A camera drone's tilt motor is bolted to a plate, which three posts hold at the outer end of its cage. From the motor's axis, the posts' M3 threads lie at a radius of 29.5 mm, 120° apart. The motor's flange is 50 mm across, with four M3 threads on a 30 mm circle; its leads leave 19.5 mm from the axis through a 7 mm bush, midway between two of these threads and between two posts. A 14 mm clip on its spindle stands 1.2 mm out of the motor's face, and the spindle's end carries a 6 mm magnet through the plate, under a sensor board 7 mm from the motor's face. Two M2.5 screws, 13.5 mm to each side of the axis on a line square to the leads' direction, hold board and cap. In a hard landing the cradle pulls with 35 N, 115 mm from the motor's face. Fifty plates are needed a year, for outdoor use.

The landing load tilts the motor with 35 N × 115 mm = 4 N m, so a post takes up to about 90 N. Even counted from the motor's screw circle, 14.5 mm inside the posts, that bends a 10 x 3 mm ear to 87 MPa. 7075-T6 sheet of 3 mm yields at about 500 MPa.

The outline is a 51 mm disc, just over the motor's flange, with an ear for each post and 3.2 mm radii where they meet. It is laser-cut; the small holes are drilled in a jig.

The motor's screws are countersunk. Their heads stay out of the 4 mm space under the sensor board, and their cones centre the motor, which has no spigot. The seats are 1.7 mm deep and leave 1.3 mm below. A 16 mm centre hole clears the spindle, its 14 mm clip and the magnet, and the two M2.5 threads are cut in the plate itself.

The part in CadQuery (millimetres):

```python
"""Tilt motor plate."""

import math
import cadquery as cq

M3_CLEAR = 3.4
M3_SINK = 6.8
M25 = 2.5
CORNER_R = 3.2  # inside corners
MOUNT_T = 3
MOTOR_D = 50
LEAD_R = 19.5
LEAD_HOLE = 7
GIMBAL_PCD = 30
GIMBAL_MOUNT_HOLE = 16
CAGE_R = 29.5
CAGE_ANGLES = (60, 180, 300)
ENCODER_HOLES = [(0, -13.5), (0, 13.5)]


def polar(r, angle):
    return r * math.cos(math.radians(angle)), r * math.sin(math.radians(angle))


GIMBAL_HOLES = [polar(GIMBAL_PCD / 2, 45 + 90 * k) for k in range(4)]
CAGE_HOLES = [polar(CAGE_R, a) for a in CAGE_ANGLES]


def motor_mount(plate):
    """The holes for a gimbal motor under z = 0 and its encoder above"""
    return (
        plate.faces(">Z")
        .workplane(origin=(0, 0, MOUNT_T))
        .hole(GIMBAL_MOUNT_HOLE)
        .pushPoints([(LEAD_R, 0)])
        .hole(LEAD_HOLE)
        .pushPoints(GIMBAL_HOLES)
        .cskHole(M3_CLEAR, M3_SINK, 90)
        .pushPoints(ENCODER_HOLES)
        .hole(M25)
    )


def cage_plate(d, thickness):
    """A disc with an ear for each post of the tilt motor's cage."""
    plate = cq.Workplane("XY").circle(d / 2).extrude(thickness)
    ear = cq.Workplane("XY").center(CAGE_R / 2, 0).slot2D(CAGE_R + 10, 10).extrude(thickness)
    for a in CAGE_ANGLES:
        plate = plate.union(ear.rotate((0, 0, 0), (0, 0, 1), a))
    # the ears meet the disc on its rim
    return (
        plate.edges("|Z")
        .filter(lambda e: math.hypot(e.Center().x, e.Center().y) < d / 2 + 0.1)
        .fillet(CORNER_R)
    )


plate = cage_plate(MOTOR_D + 1, MOUNT_T)
plate = (
    plate.faces(">Z")
    .workplane(origin=(0, 0, MOUNT_T))
    .pushPoints(CAGE_HOLES)
    .hole(M3_CLEAR)
)
result = motor_mount(plate)
```
